Between an upright and its foot plate, both 25 mm wide, a diagonal member must keep the upright from leaning. The upright is a square tube with 3 mm walls, and its edges are rounded to 4.5 mm. The datum is the corner where the upright's face meets the plate's top. The member is welded to the upright with its axis 205 mm above the corner, and to the plate 205 mm out from it. In the worst case a hose pulls the upright with 300 N, level, 390 mm above the plate and away from the member. A 10 mm electric cable will be tied along it. The trolley it belongs to is hosed down daily, and 100 are built each year.

Taking moments about the corner, 300 × 390 / 205 gives 571 N level, so the diagonal pulls with 571 × √2 = 807 N. A 20 × 20 × 2 mm tube has about 137 mm² of section and sees 6 MPa. Strength doesn't set the size. The tube is 20 mm because it then sits 2.5 mm inside each edge of the 25 mm faces, which leaves a ledge for the weld on the plate. The upright's flat is only 25 − 2 × 4.5 = 16 mm wide, so there the tube's sides stand 2 mm over the rounds, and the weld fills a gap of about 0.5 mm.

A flat bar would carry the pull too, but it would bend easily sideways and give the cable no good seat.

The ends are mitred at 45 degrees, in opposite senses, so each lies flat on its face. The length along the axis is 205 × √2 = 290 mm. Both cuts come from the saw, in S235, and the welds close the ends before powder coating. Without a vent, the air heated inside the tube would blow through the last weld and leave pinholes that let water in. So a 4 mm hole is drilled before welding in the wall that faces the corner, 30 mm from that wall's lower end, and a plug shuts the hole after coating.

CAD program (CadQuery, mm):

```python
"""Brace. The origin is the middle of its axis, 102.5 mm out from the corner and 102.5 mm above it.
z runs up the axis to the upright, and x points away from the corner."""

import math
import cadquery as cq

TUBE_WALL = 2
BRACE, BRACE_RUN = 20, 205
VENT_D, VENT_AT = 4, 30  # lets the air out during welding, and is plugged after coating; from the lower end of the wall that faces the corner


def hollow_section(w, h, wall, length):
    bore = (
        cq.Workplane("XY")
        .box(w - 2 * wall, h - 2 * wall, length)
        .edges("|Z")
        .fillet(0.5 * wall)
    )
    return cq.Workplane("XY").box(w, h, length).edges("|Z").fillet(1.5 * wall).cut(bore)


BRACE_L = BRACE_RUN * math.sqrt(2)

# side view with the mitred ends, wider than the tube
mitres = (
    cq.Workplane("XZ")
    .polyline([
        (-BRACE, BRACE - BRACE_L / 2),
        (BRACE, -BRACE - BRACE_L / 2),
        (BRACE, BRACE_L / 2 + BRACE),
        (-BRACE, BRACE_L / 2 - BRACE),
    ])
    .close()
    .extrude(BRACE, both=True)
)

vent = (
    cq.Workplane("YZ")
    .center(0, (BRACE - BRACE_L) / 2 + VENT_AT)
    .circle(VENT_D / 2)
    .extrude(-BRACE)
)

brace = (
    hollow_section(BRACE, BRACE, TUBE_WALL, BRACE_L + 2 * BRACE)
    .intersect(mitres)
    .cut(vent)
)

result = brace
```
